A 3 kg battery slides down between the two uprights of a hand truck and lands on this part, which also holds the plug that it connects to. The uprights' inner faces are 300 mm apart and each upright is 38 mm deep. Measured from the battery's underside and the uprights' centreline, each inner wall offers two M4 bolts, 9 and 19 mm down and 5 mm forward. The plug's body, 40 × 12 mm, comes up through the part in the middle of the truck, 9 mm behind the centreline, and its flange is held against the underside by two M3 screws 27 mm to either side. The body ends 0.8 mm below the part's top, because the battery's socket has a rim, 42 × 16 mm, that stands out 0.8 mm from the battery's underside and must sink in there. Its two cables leave into the right upright 14 mm down and 9.4 mm back, through a grommet with a 12.4 mm flange. Allow 300 N for a dropped battery, and rain. Yearly need: 1,000.

It is a short beam with a plug in its middle, where the bending is greatest. I make it a tray, open below, 38 mm deep, 26 mm high and 299 mm long at its foot, 1 mm less than the gap between the uprights. A 300 mm foot would leave no room for the moulding's tolerance, about 0.5 mm either way, or for the few tenths that nylon swells in the wet. Shims at the bolts, nominally 0.5 mm at each end, fill most of the gap that is left; the last tenth or so is for the swelling. Upright, shim, tray, washer and lock nut then make 2.5 + 0.5 + 3 + 0.8 + 5 = 11.8 mm, so I ask the frame's designer for 16 mm bolts, not 12 mm. The deep side walls carry the load past the plug's opening.

At the opening the section modulus is about 870 mm³. A 300 N blow at mid-span gives at most 300 × 300 / 4 = 22,500 N mm, or 26 MPa, which glass-filled PA6 takes easily.

Moulding gives the tray, its four cross ribs and the plug's window in one piece. Walls are 3 mm, with 0.6° of draft towards the top. The window is 42.6 × 16.6 mm, so the rim of the battery's socket sinks into it with 0.3 mm to spare on each side, and countersinks keep the M3 heads below the battery. The window cuts into the top 3 mm of the rear wall and leaves about 1.4 mm of it there. The 1.5 mm rounding of the top edge would thin even that to a knife edge at the very top, which fills badly and chips. So the rear edge is left square along the window, and the 1.4 mm goes all the way up. The bolt holes and a 12.5 mm cable hole go through the ends.

The part in build123d (millimetres):

```python
"""Dock."""

import math
from build123d import *

RIGHT, LEFT = SIDES = (-1, 1)
CLEAR = {3: 3.4, 4: 4.5, 5: 5.5, 6: 6.6, 8: 9}  # ISO 273 clearance holes
PITCH = {3: 0.5, 4: 0.7, 5: 0.8, 6: 1, 8: 1.25, 10: 1.5}  # ISO 261 coarse threads
SUNK = 2.24  # ISO 10642 head, in diameters
POST_D = 38
POST_W = 20
POST_OUT = 170
POST_IN = POST_OUT - POST_W
WIRE_X, WIRE_HOLE = -9.4, 10  # the cables run in the rear half of the uprights
BATTERY = Vector(-9, 398)
PLUG_W = 40
PLUG_D = 14
PLUG_EAR = 27
DOCK_H, DOCK_WALL, DOCK_LEAD_Z = 26, 3, 384
DOCK_L = 2 * POST_IN - 1  # room for the moulding's tolerance and for swelling; shims at the bolts fill most of what is left
DOCK_RIM = 1.4  # what the plug's window leaves of the rear wall
DOCK_BOLTS = [(5, 379), (5, 389)]


def at(x, y, z, way, x_dir=None):
    """A place whose z points along way."""
    return Location(Plane((x, y, z), x_dir=x_dir, z_dir=way))


def outward(s, point, y):
    x, z = tuple(point)[:2]
    return at(x, s * y, z, (0, s, 0), (1, 0, 0))


def turned(*profile):
    """A solid of revolution about z from (radius, z) corners."""
    with BuildPart() as body:
        with BuildSketch(Plane.XZ):
            with BuildLine():
                Polyline(*profile, close=True)
            make_face()
        revolve(axis=Axis.Z)
    return body.part


def drilling(d, depth, tapped=0.0, mouth=0.0):
    """What a drill leaves, down from z = 0: tapped so deep at d and on at the core size, with a mouth of that diameter."""
    core = (d - PITCH[d]) / 2 if tapped else d / 2
    top = [(mouth / 2, 0), (d / 2, (d - mouth) / 2)] if mouth else [(d / 2, 0)]
    step = [(d / 2, -tapped), (core, -tapped)] if tapped else []
    return turned((0, 0), *top, *step, (core, -depth), (0, -depth - 0.36 * core))


def tapered(width, height, radius, z0, z1, draft, centre=(0, 0)):
    """A rounded block from z0, narrowing toward z1 by the draft angle."""
    less = abs(z1 - z0) * math.tan(math.radians(draft))
    with BuildPart() as block:
        for z, cut in ((z0, 0), (z1, less)):
            with BuildSketch(Plane.XY.offset(z)), Locations(centre):
                RectangleRounded(width - 2 * cut, height - 2 * cut, max(radius - cut, 0.3))
        loft(ruled=True)
    return block.part


DOCK_WINDOW = (PLUG_D + 2.6, PLUG_W + 2.6, 2 * DOCK_WALL + 0.2)
DOCK_HOLES = [(outward(s, (x, z - BATTERY.Y), POST_IN), CLEAR[4]) for x, z in DOCK_BOLTS for s in SIDES] + [(outward(RIGHT, (WIRE_X, DOCK_LEAD_Z - BATTERY.Y), POST_IN), WIRE_HOLE + 2.5)]
PLUG_SCREWS = [Pos(BATTERY.X, k * PLUG_EAR, 0) for k in SIDES]


def dock_moulding():
    """A ribbed tray, open below, under the battery; its top is z = 0."""
    with BuildPart() as dock:
        add(tapered(POST_D, DOCK_L, 2.5, -DOCK_H, 0, 0.6))
        fillet(dock.faces().sort_by(Axis.Z)[-1].edges(), 1.5)
        with Locations((BATTERY.X - DOCK_WINDOW[0] / 2 - DOCK_RIM, 0, 0)):
            Box(DOCK_WALL, DOCK_WINDOW[1] + 2 * DOCK_WALL, DOCK_WALL - 1, align=(Align.MIN, Align.CENTER, Align.MAX))  # the rear edge stays square along the window
        add(tapered(POST_D - 2 * DOCK_WALL, DOCK_L - 2 * DOCK_WALL, 1, -DOCK_H, -DOCK_WALL, 0.6), mode=Mode.SUBTRACT)
        for y in (-100, -40, 40, 100):
            add(tapered(POST_D - 3, 1.8, 0.4, -1, -9, 1, (0, y)))
        with Locations((BATTERY.X, 0, 0)):
            Box(*DOCK_WINDOW, mode=Mode.SUBTRACT)
    return dock.part


with BuildPart() as dock:
    add(dock_moulding())
    for place, d in DOCK_HOLES:
        with Locations(place):
            Cylinder(d / 2, 3 * DOCK_WALL, mode=Mode.SUBTRACT)
    with Locations(*PLUG_SCREWS):
        add(drilling(CLEAR[3], DOCK_WALL + 1, mouth=SUNK * 3), mode=Mode.SUBTRACT)

result = dock.part
```
